- Closes the gear chamber of a sealed finger or thumb drive and supports one end of its output shaft.
- Datum: the shaft's axis and the housing's mid-plane.
- Housing: aluminium, with a 15.5 mm recess from 4.2 mm outward to its side face at 6.7 mm; inside that, a 14.5 mm chamber.
- Shaft: 5.97 mm across, passing right through.
- Bronze bush: 9.04 mm outside, 1.3 mm wide. O-ring: 6 x 1 mm.
- The gear wheel's face turns at 4.15 mm; a fork passes outside at 7.1 mm.
- Load: half of a 585 N tooth force when the drive is overloaded, about 290 N across the shaft.
- The drive must stand a dip in water; the cover is pressed in with sealant.
- 1,800 a year.

The shaft's fit and seal depend on three diameters being concentric: press seat, bush seat and seal bore. Turning cuts them in one chucking, so that decides the process. 7075-T6 expands with the aluminium housing and keeps the press fit; it is anodised.

The outside is 15.54 mm, 0.04 mm over the recess, and its edges are broken by 0.2 mm for pressing in. It lands on the 0.5 mm ledge round the chamber and ends flush with the housing at 6.7 mm, clear of the fork.

The 9 mm bush seat is 1.3 mm deep, with a small lead-in on the gear side. Outside it, a 7.6 mm bore leaves 0.8 mm for the 1 mm O-ring, a squeeze of nearly a fifth. The step between them backs the bush. The O-ring is 8 mm across when free, and a sharp corner at the bore's outer mouth could cut it as it is pushed in. That corner is therefore rounded by 0.2 mm: the mouth opens to 8 mm, and 1 mm of plain bore is left.

The part in build123d (millimetres):

```python
"""Housing cover."""

from build123d import *

LEAD_IN = 0.3
DRUM_W = 13.4
WHEEL_BORE = 6
CHAMBER_Y = 4.2
COVER_D = 15.5
SEAL_BORE = 7.6
SEAL_MOUTH_R = 0.2  # the O-ring is pushed in over this edge
SHAFT_BUSH = (WHEEL_BORE, 9, 1.3)
SIDE = Plane.XZ  # half-section of the cover: X is the radius, Z runs along the shaft from the housing's mid-plane


def outline(points, plane=Plane.XY, radius=0):
    with BuildSketch(plane) as sketch:
        clockwise = sum(a[0] * b[1] - a[1] * b[0] for a, b in zip(points, [*points[1:], points[0]])) < 0
        Polygon(*(points[::-1] if clockwise else points), align=None)
        if radius:
            fillet(sketch.vertices(), radius)
    return sketch.sketch


def barrel(diameter, z0, z1, edge=LEAD_IN):
    """Profile corners of a round with both edges broken."""
    return [(diameter / 2 - edge, z0), (diameter / 2, z0 + edge), (diameter / 2, z1 - edge), (diameter / 2 - edge, z1)]


HOUSING_COVER = barrel(COVER_D + 0.04, CHAMBER_Y, DRUM_W / 2, 0.2)
COVER_BORE = [(SHAFT_BUSH[1] / 2 + 0.2, CHAMBER_Y), (SHAFT_BUSH[1] / 2, CHAMBER_Y + 0.2), (SHAFT_BUSH[1] / 2, CHAMBER_Y + SHAFT_BUSH[2]),
              (SEAL_BORE / 2, CHAMBER_Y + SHAFT_BUSH[2]), (SEAL_BORE / 2, DRUM_W / 2)]
profile = HOUSING_COVER + COVER_BORE[::-1]

with BuildPart() as part:
    revolve(outline(profile, SIDE), Axis.Z)
    fillet(part.faces().sort_by(Axis.Z)[-1].inner_wires()[0].edges(), SEAL_MOUTH_R)

result = part.part
```
